Bell cranks that raise a mower's deck turn on 12 mm pins, each held in a pair of supports on top of a 40 mm wide steel frame rail, with the pin's axis 26 mm above the rail. The crank overhangs the pair, so the nearer support takes up to 7.5 kN; some supports also hold the M6 ball stud of a 300 N gas spring, 58 mm along the rail from the pin and at its height. A moving bar comes down to 21 mm above the pin's axis, the place is open to wet grass, and 2,400 supports are needed a year.

At 2,400 a year, one shape for every position saves sorting and jigs. The lug is a flat 4 mm plate of S235, laser-cut, 88 mm long and 41 mm high, and welded to the rail along its straight foot. Turned end for end, it serves the other pivots.

The 12.3 mm pin hole is 26 mm above the foot. Under 7.5 kN the pin presses on it with 7,500 / (4 × 12) = 156 MPa, which S235 bears. The plate ends 15 mm above the axis, which keeps it 6 mm below the moving bar and still leaves almost 9 mm of steel over the hole. The 6.5 mm hole for the ball stud is in every lug, though only some use it; the laser cuts it in the same pass. The upper corners are rounded to 12 mm.

CAD program (build123d, mm):

```python
"""Pivot lug."""

import math
from build123d import *

BASE_Z = 325
RAIL = 40
PLATE = 4
RAIL_TOP = BASE_Z + RAIL
PIVOT_Z = 391
PIN_HOLE = 12.3
LUG_L = 88
LUG_H = 41
LUG_PIN = 15
LUG_STUD = 58


def outline(points, radius=0):
    """A polygon; radius rounds all corners, or is a list with one for each."""
    radii = radius if isinstance(radius, (list, tuple)) else [radius] * len(points)
    shape = Face(Wire.make_polygon([(x, y, 0) for x, y in points]))
    for (x, y), r in zip(points, radii):
        if r:
            shape = shape.fillet_2d(r, [min(shape.vertices(), key=lambda v: math.hypot(v.X - x, v.Y - y))])
    return shape if shape.normal_at().Z > 0 else -shape


def plate(shape, t, holes=()):
    """shape, t thick, with holes (x, y, diameter)."""
    with BuildPart() as piece:
        with BuildSketch(Plane.XZ):
            add(shape)
            for x, y, d in holes:
                with Locations((x, y)):
                    Circle(d / 2, mode=Mode.SUBTRACT)
        extrude(amount=t / 2, both=True)
    return piece.part


foot = RAIL_TOP - PIVOT_Z
shape = outline([(-LUG_PIN, foot), (LUG_L - LUG_PIN, foot), (LUG_L - LUG_PIN, foot + LUG_H), (-LUG_PIN, foot + LUG_H)], [0, 0, 12, 12])

result = plate(shape, PLATE, [(0, 0, PIN_HOLE), (LUG_STUD, 0, 6.5)])
```
